This part turns half a turn of a small gear motor into the stroke that opens a toy's latch. Measure from the shaft's axis and the motor's face. The shaft is 2 mm thick and 4.2 mm long, with a flat 0.6 mm from its axis. The latch's rounded acetal nose lies below, centred 2.4 mm from the face. It stands 2.8 mm under the axis when shut and must go down to 4.4 mm, pushing back with about 4 N. Two fixed posts, 4.7 to 6.2 mm to either side, end 0.7 mm below the axis and span 0.3 to 3.4 mm from the face; they can stop the rotation. A fixed keeper stands 4.6 mm from the face. The motor gives 8 N mm rated and 25 N mm stalled. It runs dry, indoors, 200,000 a year.

The nose has to move from 2.8 to 4.4 mm below the axis. A round eccentric does that with a radius of 3.6 mm and an offset of 0.8 mm, with no corner to catch. At 4 N and friction 0.35, for dry acetal on acetal, it needs 4 x 0.8 + 4 x 0.35 x 3.6 = 8.2 N mm. That is just over the motor's rated 8, but only for a fraction of a second, and a third of the 25 it gives at stall.

A finger, 1.4 mm wide and 2 mm thick, reaches 6.2 mm out and lands on one post at each end of the half turn. The motor can simply run until it stops, without a sensor. At stall the finger sees at most about 18 MPa in bending.

Acetal slides dry and takes a press fit. The bore is 0.04 mm under the shaft's size and has its flat. The cam is 3.4 mm wide and sits 0.7 mm off the motor's face, which leaves 0.5 mm before the keeper. It is gated on the finger's tip, away from the running surface.

The model, in build123d:

```python
"""Cam. An eccentric, with a finger that meets a post at each end of its half turn.

The origin is on the shaft's axis, 0.7 mm from the motor's face, and z points away from the motor.
When the latch is shut, +x points down to its nose.
"""

from build123d import *

CAM_R = 3.6
CAM_THROW = 0.8
CAM_W = 3.4
CAM_FINGER = 1.4
CAM_REACH = 6.2


def block(x0, x1, y0, y1, z0, z1):
    return Solid.make_box(x1 - x0, y1 - y0, z1 - z0, Plane((x0, y0, z0)))


def rod(a, b, d):
    way = Vector(b) - Vector(a)
    return Solid.make_cylinder(d / 2, way.length, Plane(a, z_dir=way))


def d_shaft(length, play=0.0):
    """The gear motor's shaft of 2 mm with its flat."""
    return rod((0, 0, 0), (0, 0, length), 2 + play).cut(block(-2, -0.6 - play / 2, -2, 2, 0.4, length + 1))


with BuildPart() as part:
    with BuildSketch():
        with Locations((-CAM_THROW, 0)):
            Circle(CAM_R)
    extrude(amount=CAM_W)
    with BuildSketch():
        Rectangle(CAM_FINGER, CAM_REACH, align=(Align.CENTER, Align.MIN))
    extrude(amount=2)
    add(d_shaft(CAM_W + 2, -0.04).moved(Location((0, 0, -1))), mode=Mode.SUBTRACT)

result = part.part
```
